The robot walks on hard, dry lab floors and needs a foot at the end of each of its six legs; that makes twelve a year. The leg ends in a neck 9 mm across. A 6 mm steel pin stands 17 mm out of it, and the foot goes on that pin for good.

One foot can carry 65 N. The leg isn't upright when it lands: it leans up to 42° from vertical, forward or back, and it may also roll 7° sideways. The foot must grip without turning the leg to suit, soften the landing, and never let the steel touch the floor. Keep the sole within 30 mm of the neck's end.

Grip and soft landing call for rubber, and natural rubber grips well on dry floors. The leg leans in any direction, so the foot is a body of revolution and needs no clocking. That also keeps the mould simple: a round cavity and a core for the hole, which suits twelve a year.

It is 24 mm long and widens from 12 mm at the neck to 21 mm near the floor. The sole is a 13 mm flat with a 4 mm radius round it, so a leaning leg rolls onto the rounded edge. Flat down, 65 N on 133 mm² is 0.5 MPa.

The blind hole is 6.1 mm across and 17 mm deep, a push fit with room for adhesive. Under the pin's end, 7 mm of rubber keeps the steel off the floor.

The model, in OpenSCAD:

```openscad
// Foot, drawn sole up: the neck's end is at z = 0, and z runs toward the floor.

$fn = 96;

PIN_D = 6;
PIN_OUT = 17;
FOOT_L = 24;
FOOT_TOP_D = 12;
SOLE_R = 6.5;
SOLE_EDGE = 4;
FOOT_HOLE = PIN_D + 0.1;

module foot() {
    rotate_extrude()
        polygon(concat(
            [
                [0, FOOT_L],
                [0, PIN_OUT],
                [FOOT_HOLE / 2, PIN_OUT],
                [FOOT_HOLE / 2, 0],
                [FOOT_TOP_D / 2, 0]
            ],
            // rounded edge of the sole, from the widest point up to the flat
            [for (a = [0 : 360 / $fn : 90])
                [SOLE_R + SOLE_EDGE * cos(a), FOOT_L - SOLE_EDGE + SOLE_EDGE * sin(a)]]
        ));
}

foot();
```
